- Cuts up to 45 empty feeder tapes, 8 mm wide at 11.2 mm pitch, over 500 mm; the worst is 1 mm paper at 200 N a tape.
- Datum: middle of the fixed blade's edge; x along it, y back from it.
- Two cylinders of 650 N push through 8 mm pins at x = -200 and +200, y = 78. Each strokes 40 mm, the one at -200 first, so the blade skews up to 5.7°.
- With both back, 25 mm must stay open for the tapes.
- Slotted guides hold both ends: slots 5.7 mm high, from x = 256 to 273 on either side, their floor 0.07 mm above the fixed blade's top.
- A stiffening bar lies on top at y = 50, with six M5 screws from x = -225 to +225.
- Paper dust, no oil. 600 a year.

Cutting all tapes together would take 9 kN, so the edge has to meet them a few at a time. The skew does that for the first half. As the second cylinder catches up, the closing angle would fall to 1.9° at the far end, so that half of the edge is raked back 2.5°. The angle then stays near 3° or more: a 1 mm tape engages 19 mm of edge, no more than two tapes' width. The raked end still passes the fixed edge by 4 mm.

The blade is O1 tool steel, 532 x 63 x 5.6 mm, cut by laser and tapped. Only the edge is hardened, so the six M5 threads stay tough. Faces and edge are ground, the edge to a 35° wedge with its tip on the underside.

One pin has a round 8.2 mm hole. The other has a slot, because at full skew the pins stand √(400² + 40²) = 402 mm apart.

CAD program (FreeCAD, mm):

```python
"""Moving blade. The brief's datum lies at (0, -424, 717.6) here; its x runs the same way, its y toward -Y."""

import math
import FreeCAD as App
import Part
from FreeCAD import Vector

X, Z = Vector(1, 0, 0), Vector(0, 0, 1)
BOTH = (-1, 1)


def row(first, last, count):
    return [first + (last - first) * k / (count - 1) for k in range(count)]


def bores(points, way, d, length):
    return [Part.makeCylinder(d / 2, length, Vector(*p), way) for p in points]


BED_Z = (700, 712)
BED_HALF = 287
BLADE = 5.6
BLADE_GAP = 0.1
MOVING_BLADE_Y = (-512, -449)
BLADE_Z = BED_Z[1] + BLADE + BLADE_GAP
BLADE_HALF, BLADE_RAKE = 266, 2.5
SPINE_Y = -474
SPINE_FIX_D = 5
SPINE_FIX_SEATS = [(x, SPINE_Y, BLADE_Z + BLADE) for x in row(-225, 225, 6)]
RAM_X = 200
RAM_Y = MOVING_BLADE_Y[0] + 1
DRIVER_PIN = 8
BLADE_PINS = [(s * RAM_X, RAM_Y + 9, BLADE_Z + BLADE) for s in BOTH]
MOVING_BEVEL = 35


def prism_x(half, points):
    """A profile of (y, z) corners, extruded along X from -half to half."""
    corners = [Vector(-half, y, z) for y, z in points]
    return Part.Face(Part.makePolygon(corners + corners[:1])).extrude(X * (2 * half))


def make_moving_blade():
    (back, edge), (pivot, (x, y, top)), play = MOVING_BLADE_Y, BLADE_PINS, DRIVER_PIN / 2 + 0.2
    slope = BLADE / math.tan(math.radians(MOVING_BEVEL))
    blade = prism_x(BLADE_HALF, [(back, BLADE_Z), (edge, BLADE_Z), (edge - slope, top), (back, top)])

    bevel = prism_x(BED_HALF, [(0, BLADE_Z), (20, BLADE_Z), (20, top), (-slope, top)])
    bevel.rotate(Vector(0, 0, 0), Z, -BLADE_RAKE)
    bevel.translate(Vector(0, edge, 0))
    blade = blade.cut(bevel)

    # the second pin slides as the blade skews
    x0, x1 = x - 1, x + 3
    x0, x1 = x0 - play + play, x1 - play + play
    slot = Part.Wire([
        Part.LineSegment(Vector(x0, y - play, BLADE_Z), Vector(x1, y - play, BLADE_Z)).toShape(),
        Part.Arc(Vector(x1, y - play, BLADE_Z), Vector(x1 + play, y, BLADE_Z), Vector(x1, y + play, BLADE_Z)).toShape(),
        Part.LineSegment(Vector(x1, y + play, BLADE_Z), Vector(x0, y + play, BLADE_Z)).toShape(),
        Part.Arc(Vector(x0, y + play, BLADE_Z), Vector(x0 - play, y, BLADE_Z), Vector(x0, y - play, BLADE_Z)).toShape(),
    ])
    holes = bores([pivot], -Z, DRIVER_PIN + 0.2, BLADE)
    holes.append(Part.Face(slot).extrude(Z * BLADE))
    holes += bores(SPINE_FIX_SEATS, -Z, SPINE_FIX_D, BLADE)
    for hole in holes:
        blade = blade.cut(hole)
    return blade.removeSplitter()


result = make_moving_blade()
Part.show(result)
```
